Design the front panel of a 720-wide cooling cabinet's door. Stiffening tubes and hinge lugs are welded behind it later. Positions are from the cabinet's middle, its front face and the floor.

- Hinge axis: 349.5 left, 8 behind. The door must turn inside the cabinet's width.
- Frame 26 behind; roof edge at 1,977.8.
- Two 225 mm fans, 147 left and right at 902, draw 48 l/s in total.
- A duct, 207 x 317 inside, 147 left at 1,575, draws 18 l/s.
- Screen body 210 x 140, 174 right at 1,538.
- Handle: a 16 mm threaded barrel 288.5 right at 1,125. From it, two M4 screws 4 left, 34 and 106 below; a row of lamps 5 right, 32 to 112 below.
- No air opening may admit a finger.
- 300 a year.

Nearly 600 small air holes decide the process: the blank is turret-punched from 1.5 mm DC01, then folded, and powder coated once the tubes and lugs are welded on.

The holes are 7.5 across, too small for a finger, at 11.1 x 11.6. That leaves webs of 3.6 and 4.1, over twice the sheet's thickness. Each fan has an octagon of 229 holes, and air enters at about 2.4 m/s. The duct has two strips of 68 holes, at about 3 m/s.

The pan is 715 wide, runs from 14 to 1,975 above the floor and has edges 21 deep, 5 short of the frame. Its bends have a 4 mm inside radius. The rounded hinge corner reaches 9.0 from the axis, and the cabinet's side is 10.5 away, so it turns clear.

The screen's window is 212 x 142. The handle takes a 16.5 hole, two of 4.5 and a 96 x 6 slot for the lamps.

The model, in FreeCAD:

```python
"""Front door."""

import math

import FreeCAD as App
import Part
from FreeCAD import Vector

W = 720
SKIRT = 14
DOOR_TOP = 1975
SKIN = 1.5
DOOR_DEPTH = 21
DOOR_W = W - 5  # its hinged corner swings inside the cabinet's width
PANEL_R = 4  # inside radius of the long folds
VENT_D, VENT_PITCH, VENT_COLUMNS = 7.5, (11.1, 11.6), 17
VENT_X, OCTAGON_Z, OCTAGON_FLAT, STRIP_Z, STRIP_ROWS = 147, 902, 7, (1457, 1625), 4
SCREEN_X = 174
SCREEN_Z = 1538
WINDOW = (212, 142)
HUB_X, HUB_Z = 288.5, 1125
GUIDE_X = 5
GUIDE_W = 6
LAMP_Z = -72
LAMP_SLOT = 96
BOARD_SCREWS = [(-4, -34), (-4, -106)]
BARREL_THREAD = 16
SIDES = (-1, 1)


def outline(curves):
    return Part.Face(Part.Wire([c.toShape() for c in curves]))


def channel(width, depth, t, length, radius):
    """Sheet folded into a channel, the same length to both sides of the plane."""
    x, outer = width / 2, radius + t
    flat = x - outer
    a, b = outer * math.sqrt(0.5), radius * math.sqrt(0.5)
    profile = outline([
        Part.LineSegment(Vector(-x, depth, 0), Vector(-x, outer, 0)),
        Part.Arc(Vector(-x, outer, 0), Vector(-flat - a, outer - a, 0), Vector(-flat, 0, 0)),
        Part.LineSegment(Vector(-flat, 0, 0), Vector(flat, 0, 0)),
        Part.Arc(Vector(flat, 0, 0), Vector(flat + a, outer - a, 0), Vector(x, outer, 0)),
        Part.LineSegment(Vector(x, outer, 0), Vector(x, depth, 0)),
        Part.LineSegment(Vector(x, depth, 0), Vector(x - t, depth, 0)),
        Part.LineSegment(Vector(x - t, depth, 0), Vector(x - t, outer, 0)),
        Part.Arc(Vector(x - t, outer, 0), Vector(flat + b, outer - b, 0), Vector(flat, t, 0)),
        Part.LineSegment(Vector(flat, t, 0), Vector(-flat, t, 0)),
        Part.Arc(Vector(-flat, t, 0), Vector(-flat - b, outer - b, 0), Vector(-x + t, outer, 0)),
        Part.LineSegment(Vector(-x + t, outer, 0), Vector(-x + t, depth, 0)),
        Part.LineSegment(Vector(-x + t, depth, 0), Vector(-x, depth, 0)),
    ])
    return profile.translated(Vector(0, 0, -length / 2)).extrude(Vector(0, 0, length))


def vent_rows():
    """The front door's rows of holes: x of the middle, z, count."""
    half = VENT_COLUMNS // 2
    octagons = [(s * VENT_X, OCTAGON_Z + j * VENT_PITCH[1], min(VENT_COLUMNS, OCTAGON_FLAT + 2 * (half - abs(j)))) for s in SIDES for j in range(-half, half + 1)]
    return octagons + [(-VENT_X, z + (j - (STRIP_ROWS - 1) / 2) * VENT_PITCH[1], VENT_COLUMNS) for z in STRIP_Z for j in range(STRIP_ROWS)]


def drill(x, z, radius):
    return Part.makeCylinder(radius, 3 * SKIN, Vector(x, -SKIN, z), Vector(0, 1, 0))


def upright_slot(x, z, length, width):
    r = width / 2
    top, bottom = z + length / 2 - r, z - length / 2 + r
    y = -SKIN
    return outline([
        Part.LineSegment(Vector(x + r, y, bottom), Vector(x + r, y, top)),
        Part.Arc(Vector(x + r, y, top), Vector(x, y, top + r), Vector(x - r, y, top)),
        Part.LineSegment(Vector(x - r, y, top), Vector(x - r, y, bottom)),
        Part.Arc(Vector(x - r, y, bottom), Vector(x, y, bottom - r), Vector(x + r, y, bottom)),
    ]).extrude(Vector(0, 3 * SKIN, 0))


def door_pan(foot=SKIRT):
    height, z = DOOR_TOP - foot, (DOOR_TOP + foot) / 2
    upright = channel(DOOR_W, DOOR_DEPTH, SKIN, height - 2 * (SKIN + PANEL_R), PANEL_R)
    upright.Placement = App.Placement(Vector(0, 0, z), App.Rotation())
    across = channel(height, DOOR_DEPTH, SKIN, DOOR_W - 2 * (SKIN + PANEL_R), PANEL_R)
    across.Placement = App.Placement(Vector(0, 0, z), App.Rotation(Vector(0, 1, 0), 90))
    door = upright.fuse(across).removeSplitter()
    lock = [  # under the escutcheon
        drill(HUB_X, HUB_Z, BARREL_THREAD / 2 + 0.25),
        *[drill(HUB_X + dx, HUB_Z + dz, 2.25) for dx, dz in BOARD_SCREWS],
        upright_slot(HUB_X + GUIDE_X, HUB_Z + LAMP_Z, LAMP_SLOT, GUIDE_W),
    ]
    return door.cut(lock)


vents = [
    drill(x + (i - (n - 1) / 2) * VENT_PITCH[0], z, VENT_D / 2)
    for x, z, n in vent_rows()
    for i in range(n)
]
window = Part.makeBox(
    WINDOW[0], 3 * SKIN, WINDOW[1],
    Vector(SCREEN_X - WINDOW[0] / 2, -SKIN, SCREEN_Z - WINDOW[1] / 2),
)

result = door_pan().cut(window).cut(vents)
Part.show(result)
```
